One hand-turned piece closes an oil damper, sets it and serves as the end stop of a lever. It rests on the end of a hollow rod; heights count from there.

Neighbours:
- Rod: 36 mm outside, 26 mm bore. Four radial slots, 6 mm wide and 3 deep, cut its end from the bore to the outside.
- Damper housing in that bore: M22 x 1 inside, top at -10. The piece clamps a gland whose top is at -18, with about 6 kN.
- Thrust pin: 12 mm, with a collar 16 x 2 that must be held in. Stroke 10.2 mm, flush with the stop face when pressed. It runs in a bush 12 x 14 x 10 under a wiper 12 x 16 x 3. The space below it must breathe.
- Lever: lands at height 9 with up to 7.2 kN.
- A locking screw with a 2.5 mm dog, at height 3, from the side.
- Other parts stand 18.5 mm from the axis.

The setting is read in steps of 10 degrees. Dusty air, 5 to 60 °C. Yearly: 1,500.

The lever's 7.2 kN must reach the rod without loading the oil or the thread. So the wheel is a collar, 34 mm across and 9 mm high, that sits on the rod's end. It is turned from C45 and nickel-plated.

Below it, a 25.9 mm neck centres in the rod. An M22 x 1 stud ends at -18 and presses on the gland. Behind its relief, the stud's wall is 1.95 mm beside the 16.5 mm room in which the pin's collar moves. That room ends in a step at -5.2, which keeps the pin in. A 1.5 mm cross hole lets it breathe, by the play around the neck and the slots in the rod's end.

The bore above is 14 mm for the bush and opens to 16 mm for the wiper.

A groove 3 mm wide and 1.5 deep, centred at height 3, takes the dog of the locking screw at any setting. The rim above it is left for the knurl, which isn't drawn. The top face has 36 ticks, one every 10 degrees.

The part in build123d (millimetres):

```python
"""Setting wheel."""

import math
from build123d import *

RELIEF_W, RELIEF_DEEP = 2, 0.8  # thread relief
EDGE = 0.3
LEAD_IN = 0.5
CLEVIS_Z = 163.5
ROD_TOP_Z = 179
ROD_BORE = 26
PLATE_TOP = ROD_TOP_Z - CLEVIS_Z
PIVOT_H = 33.5
PIVOT_Z = CLEVIS_Z + PIVOT_H
LOCK_H = 18.5
TAIL_UNDER = -9
WHEEL_D = 34
WHEEL_H = PIVOT_Z + TAIL_UNDER - ROD_TOP_Z
WHEEL_THREAD_D = 22
WHEEL_NECK = 9.5
WHEEL_STUD = 18
TICKS, TICK_W, TICK_L, TICK_DEEP = 36, 1, 3, 0.3
HOUSING_D = ROD_BORE - 0.1
COLLAR_ROOM = 16.5
COLLAR_STOP = -5.2
THRUST_BUSH_OD = 14
SCRAPER_D = 16
SCRAPER_T = 3
SCRAPER_SEAT = WHEEL_H - SCRAPER_T - 0.2
VENT_D, VENT_H = 1.5, -7.5  # the room under the thrust pin breathes here
WHEEL_OUTSIDE = [(WHEEL_THREAD_D, -WHEEL_STUD, RELIEF_DEEP), (WHEEL_THREAD_D, -WHEEL_NECK), (HOUSING_D, -WHEEL_NECK, EDGE), (HOUSING_D, 0),
                 (WHEEL_D, 0, EDGE), (WHEEL_D, WHEEL_H, LEAD_IN)]
WHEEL_INSIDE = [(COLLAR_ROOM, -WHEEL_STUD, LEAD_IN), (COLLAR_ROOM, COLLAR_STOP), (THRUST_BUSH_OD, COLLAR_STOP), (THRUST_BUSH_OD, SCRAPER_SEAT, EDGE),
                (SCRAPER_D, SCRAPER_SEAT), (SCRAPER_D, WHEEL_H, EDGE)]
WHEEL_RELIEF = (WHEEL_THREAD_D - 2 * RELIEF_DEEP, -WHEEL_NECK - RELIEF_W, RELIEF_W)
LOCK_GROOVE = (31, LOCK_H - PLATE_TOP - 1.5, 3)


def chamfered(points):
    """A turned outline as plain (diameter, height) points: a corner that has a third value is cut at 45 degrees."""
    out = []
    for k, (d, z, *cut) in enumerate(points):
        if not cut:
            out.append((d, z))
            continue
        for other in (points[k - 1], points[(k + 1) % len(points)]):
            run = math.hypot((other[0] - d) / 2, other[1] - z)
            out.append((d + (other[0] - d) * cut[0] / run, z + (other[1] - z) * cut[0] / run))
    return out


def half_section(outside, inside=None):
    """The face that is revolved about Z: between two outlines, or from the axis to one."""
    inside = inside or [(0, outside[0][1]), (0, outside[-1][1])]
    with BuildSketch(Plane.XZ) as sketch:
        with BuildLine():
            Polyline(*[(d / 2, z) for d, z in chamfered(outside + inside[::-1])], close=True)
        make_face()
    return sketch.sketch


def groove_section(groove, from_d):
    """The face of a groove, from its floor out (or in) to the diameter from_d."""
    d, z, width = groove
    return half_section([(from_d, z), (from_d, z + width)], [(d, z), (d, z + width)])


RIGHT = (0, 90, 0)

with BuildPart() as wheel:
    revolve(half_section(WHEEL_OUTSIDE, WHEEL_INSIDE), Axis.Z)
    for groove in (WHEEL_RELIEF, LOCK_GROOVE):
        revolve(groove_section(groove, WHEEL_D), Axis.Z, mode=Mode.SUBTRACT)
    with Locations(Location((HOUSING_D / 2, 0, VENT_H), RIGHT)):
        Hole(VENT_D / 2, HOUSING_D / 2)
    with BuildSketch(Plane.XY.offset(WHEEL_H)):
        with PolarLocations(WHEEL_D / 2, TICKS):
            SlotOverall(2 * TICK_L, TICK_W)
    extrude(amount=-TICK_DEEP, mode=Mode.SUBTRACT)

result = wheel.part
```
